- A carrying handle on the after deck of a 75 kg laden boat, which two people lift by four handles.
- It stands on a flat deck over two M6 blind threads 180 mm apart. Each thread sits in a steel head 13 mm across that stands 1.6 mm proud of the deck. The clamping force must go into the deck fittings, not into the plastic deck.
- Load: 360 N straight up, anywhere on the grip.
- Room for a gloved hand about 90 mm wide and 35 mm thick.
- Wet hands, sun, rain, knocks in a van.
- 240 a year.

At 240 a year a mould for a closed arch is hard to repay, so the handle is sintered from PA12 powder, which also needs no supports under the arch.

The arch rises to 63 mm at its centreline and leaves about 57 mm under the grip. It is 24 mm wide and swells from 7.5 mm thick at the feet to 12 mm at the grip, where a lift bends it most. Taken as a beam on its two legs, 141 mm apart at the feet, it sees 360 x 141 / 4 = 12,700 N mm. With the grip grooves taken off the full width, that gives 27 MPa, a little over half of what PA12 bears.

Eight grooves 1.2 mm deep across the top help wet hands. Long edges are rounded to 2 mm.

Each foot is 9 mm thick, with a 6.6 mm hole. A recess 14 mm wide and 1.1 mm deep underneath takes the steel head, which is 1.6 mm high, so the foot is drawn down on the head alone and stays 0.5 mm clear of the deck. With a recess as deep as the head, the plastic deck would share the clamping force, and take all of it where the recess is sintered 0.2 mm too deep. Sintering can miss such a depth by 0.3 mm, which still leaves a gap of 0.2 mm.

The part in build123d (millimetres):

```python
"""Deck handle."""

import math
from build123d import *

INSERTS = {4: (10, 9, 11, 1), 6: (14, 12, 13, 1.6), 8: (16, 18.5, 18, 2)}  # thread: the body's diameter and depth, the head's diameter and height
HANDLE_PITCH, HANDLE_WIDE, HANDLE_T, GRIP_T, HANDLE_FOOT = 180, 24, 7.5, 12, 9
FOOT_GAP = 0.5  # between foot and deck, so that only the insert's head takes the clamping force
GRIP_GROOVES, GRIP_GROOVE = 8, (16, 2.4, 5)  # across the grip: length, twice the depth, and width
DECK_GRIP = [(23, 4.5), (27, 19), (29, 36), (45, 53), (82, 63), (122, 57), (148, 38), (164, 4.5)]


def shape(corners, plane=Plane.XY):
    """A sketch of corners (u, v) or (u, v, radius)."""
    turn = sum(a[0] * b[1] - a[1] * b[0] for a, b in zip(corners, [*corners[1:], corners[0]]))
    with BuildSketch(plane) as sketch:
        Polygon(*[c[:2] for c in (corners if turn > 0 else corners[::-1])], align=None)
        for u, v, r in (c for c in corners if len(c) > 2 and c[2]):
            fillet(sketch.vertices().sort_by_distance((u, v, 0))[0], r)
    return sketch.sketch


def disc(d, z0, z1, mode=Mode.ADD):
    with Locations((0, 0, (z0 + z1) / 2)):
        Cylinder(d / 2, abs(z1 - z0), mode=mode)


def holes(places, d, z0, z1):
    with Locations(*places):
        disc(d, z0, z1, Mode.SUBTRACT)


def slab(corners, z0, z1, mode=Mode.ADD):
    extrude(shape(corners, Plane.XY.offset(z0)), z1 - z0, dir=(0, 0, 1), mode=mode)


def facing(origin, way, x_dir=None):
    return Plane(origin, x_dir=x_dir, z_dir=way).location


UP = (0, 0, 1)
SIDES = (-1, 1)  # the arch's outer and inner face


def handle_half(share):
    """Half the thickness at that share of a handle's length; it swells toward the grip, where it bends most."""
    return (HANDLE_T + (GRIP_T - HANDLE_T) * math.sin(math.pi * share) ** 2) / 2


grip = DECK_GRIP

with BuildPart() as part:
    with BuildSketch(Plane.XZ):
        with BuildLine():
            spine = Spline(*grip, mode=Mode.PRIVATE)
            faces = [[spine @ (k / 24) + (spine % (k / 24)).cross(Vector(UP)) * s * handle_half(k / 24) for k in range(25)] for s in SIDES]
            for face in faces:
                Spline(*face)
            for k in (0, -1):
                Line(faces[0][k], faces[1][k])
        make_face()
    extrude(amount=HANDLE_WIDE / 2, both=True)
    fillet([e for e in part.edges().filter_by(GeomType.BSPLINE) if e.length > 100], 2)
    grooves = [0.3 + 0.06 * k for k in range(GRIP_GROOVES)]
    with Locations(*[facing(((spine @ u).X, 0, (spine @ u).Y), ((spine % u).X, 0, (spine % u).Y), (0, 1, 0)) * Pos(0, handle_half(u)) for u in grooves]):
        Box(*GRIP_GROOVE, mode=Mode.SUBTRACT)
    half = HANDLE_WIDE / 2 + 1
    for tip, heel in ((-12, grip[0][0] + 7), (HANDLE_PITCH + 12, grip[-1][0] - 10)):
        slab([(tip, -half, 11), (heel, -half, 3), (heel, half, 3), (tip, half, 11)], 0, HANDLE_FOOT)
    screws = [(0, 0), (HANDLE_PITCH, 0)]
    holes(screws, 6.6, 0, HANDLE_FOOT)
    holes(screws, INSERTS[6][2] + 1, 0, INSERTS[6][3] - FOOT_GAP)  # the foot stands on the insert's head

result = part.part
```
